Under a doll's elastic face skin lies a hard shell that carries it. This is the front half.

Datum: the middle of the head at eye level, 65 mm behind the eyes' centres; x left, y back, z up, mm.

- Its outside follows a given head form, 136 wide and up to z=105. The skin is bonded on. It meets the rear half at the form's widest line.
- Eyes at (±31,−65,0): moving lids sweep a radius of 16.4, and their pivots reach inward to x=±6.4.
- The mouth's mechanism moves in front of y=−26, below z=−49. The neck needs all room below z=−57.
- It is held by two lugs, whose front faces are at (±51,−36,29). They are 10 long with 3.2 mm holes along y. For repair, the face must come off from behind with its skin on.
- 200 a year.

An open shell without undercuts, smooth enough to bond skin to: that suits ABS injection moulding, with a straight pull forward. At 200 a year the tool must stay this simple. The wall is 2 mm.

The eye openings are 46 × 38 mm. They clear the lids by 2.6 mm above and below, and reach further toward the nose, to x = 6, where the lids' pivots lie. The mouth's region is left open and the shell ends at z = −57.

Two bosses run along the pull with 1° of draft, and rest on the lugs. A 2.9 × 16 screw from behind spends 10 mm in the lug and bites 6 mm into the boss's 6.5 mm floor, through a 2.3 mm hole. Beyond the floor the boss is cored from the front, to 1.6 mm walls; the skin covers the openings.

The part in CadQuery (millimetres):

```python
"""Skull front."""

import math
import cadquery as cq


def eased(rows, step):
    """Rows at even steps, on curves that pass through the given ones and never overshoot them."""
    runs = [math.hypot(b[0] - a[0], max(abs(v - u) for u, v in zip(a[1:4], b[1:4]))) for a, b in zip(rows, rows[1:])]
    rates = [[(v - u) / h for u, v in zip(a, b)] for a, b, h in zip(rows, rows[1:], runs)]
    slopes = [rates[0], *([2 * p * q / (p + q) if p * q > 0 else 0 for p, q in zip(a, b)] for a, b in zip(rates, rates[1:])), rates[-1]]
    out, count = [], max(round(sum(runs) / step), 8)
    for i in range(count + 1):
        s, k = i * sum(runs) / count, 0
        while k < len(runs) - 1 and s > runs[k]:
            s, k = s - runs[k], k + 1
        t, h = s / runs[k], runs[k]
        out.append([(1 + 2 * t) * (1 - t) ** 2 * a + t * (1 - t) ** 2 * h * p + t * t * (3 - 2 * t) * b + t * t * (t - 1) * h * q for a, b, p, q in zip(rows[k], rows[k + 1], slopes[k], slopes[k + 1])])
    return out


def domed(row, depth):
    """Rows that close a body beyond row, from the row outward."""
    z, half, front, back = row
    mid, deep = (front + back) / 2, (back - front) / 2
    return [(z + depth * math.sin(a), half * math.cos(a), mid - deep * math.cos(a), mid + deep * math.cos(a)) for a in map(math.radians, range(12, 85, 12))]


def grown(rows, by):
    """Rows moved outward by that much."""
    out = []
    for k, row in enumerate(rows):
        a, b = rows[max(k - 1, 0)], rows[min(k + 1, len(rows) - 1)]
        move = [by * min(math.hypot(1, (b[i] - a[i]) / (b[0] - a[0])), 2.5) for i in (1, 2, 3)]
        out.append((row[0], row[1] + move[0], row[2] - move[1], row[3] + move[2]))
    return out


def ring(points):
    """A smooth outline through the points, in four quarters whose pace changes a little at the joints, so that a loft matches them end to end."""
    p, joints = [cq.Vector(*point) for point in points] * 3, [len(points) * k // 8 for k in (9, 11, 13, 15, 17)]
    way = {k: ((p[k + 1] - p[k - 1]) * 8 - (p[k + 2] - p[k - 2])) * (1 / 12) for k in joints}
    return cq.Wire.assembleEdges([
        cq.Edge.makeSpline(p[a:b + 1], tangents=[way[a], way[b] * 0.99], parameters=list(range(b - a + 1)), scale=False)
        for a, b in zip(joints, joints[1:])
    ])


def section(row, full=2.0, count=16):
    """The outline at one row. full: 2 is an ellipse, more is squarer."""
    z, half, y0, y1 = row
    points = []
    for k in range(count):
        t = 2 * math.pi * k / count
        u, v = math.sin(t), math.cos(t)
        r = (abs(u) ** full + abs(v) ** full) ** (-1 / full)
        points.append((half * r * u, (y0 + y1) / 2 + (y1 - y0) / 2 * r * v, z))
    return points


def largest(body):
    return cq.Workplane(obj=max(body.solids().vals(), key=lambda s: s.Volume()))


HEAD = [(-99, 9, -70, -52), (-96, 19, -77, -40), (-90, 31, -81, -22), (-80, 44, -83, 8), (-68, 55, -85, 38), (-55, 61, -86, 58), (-40, 65, -86, 69), (-20, 68, -86, 79), (0, 70, -86, 86), (22, 71, -87, 90), (40, 70, -86, 89)]
CROWN = 68
HEAD_FULL = 2.35
EYE_X = 31
MOUTH_Z = -59
SKIN, SKULL_WALL = 3, 2


def head_shape(by):
    """The head, moved inward: by is negative."""
    rows = [(HEAD[0][0] - by, 9, -69, -53), *grown(HEAD, by)[2:]]
    rows += domed(rows[-1], CROWN + by)
    outlines = [ring(section(row, HEAD_FULL, 24)) for row in eased(rows, 9)]
    return cq.Workplane(obj=cq.Solid.makeLoft(outlines))


SKULL_SCREW = (51, -36, 29)
BOSS_R = 4.6
DRAFT = 1
SKULL_FOOT = -57
EYE_HOLE = [(-25, 0), (-18, 15), (0, 19), (16, 13), (21, 0), (16, -14), (0, -19), (-18, -16)]  # outward, up
FLOOR = 6.5
HOLE_R = 1.15

screw_x, screw_y, screw_z = SKULL_SCREW


def taper(side, y, r, length):
    """r at y; it widens toward the front."""
    return cq.Solid.makeCone(
        r, r + length * math.tan(math.radians(DRAFT)), length,
        cq.Vector(side * screw_x, y, screw_z), cq.Vector(0, -1, 0),
    )


# The room inside the skull, less the two screw bosses
skull_room = head_shape(-SKIN - SKULL_WALL)
for side in (1, -1):
    skull_room = skull_room.cut(cq.Workplane(obj=taper(side, screw_y, BOSS_R, 60)))
skull_room = largest(skull_room)

# All that lies behind the line of the head's greatest width
line = [((front + back) / 2, z) for z, _, front, back in HEAD]
bottom, top = line[0][1] - 200, line[-1][1] + 200
behind = (
    cq.Workplane("YZ", origin=(-400, 0, 0))
    .polyline([(line[0][0], bottom), *line, (line[-1][0], top), (400, top), (400, bottom)])
    .close()
    .extrude(800)
)

below = cq.Workplane("XY").box(160, 120, SKULL_FOOT + 110, centered=False).translate((-80, -100, -110))
mouth = cq.Workplane("XY").box(160, 74, MOUTH_Z + 10 + 110, centered=False).translate((-80, -100, -110))

skull = head_shape(-SKIN).cut(skull_room).cut(behind).cut(below).cut(mouth)

for side in (1, -1):
    outline = ring([(side * (EYE_X + x), -100, z) for x, z in EYE_HOLE])
    eye_hole = cq.Solid.extrudeLinear(outline, [], cq.Vector(0, 62, 0))
    skull = skull.cut(cq.Workplane(obj=eye_hole))

# Parted where the skull is widest, with two cored screw bosses along the pull
for side in (1, -1):
    screw_hole = (
        cq.Workplane("XZ", origin=(side * screw_x, screw_y + 1, screw_z))
        .circle(HOLE_R)
        .extrude(FLOOR + 2)
    )
    core = cq.Workplane(obj=taper(side, screw_y - FLOOR, BOSS_R - 1.5, 60 - FLOOR))
    skull = skull.cut(screw_hole).cut(core)

result = largest(skull)
```
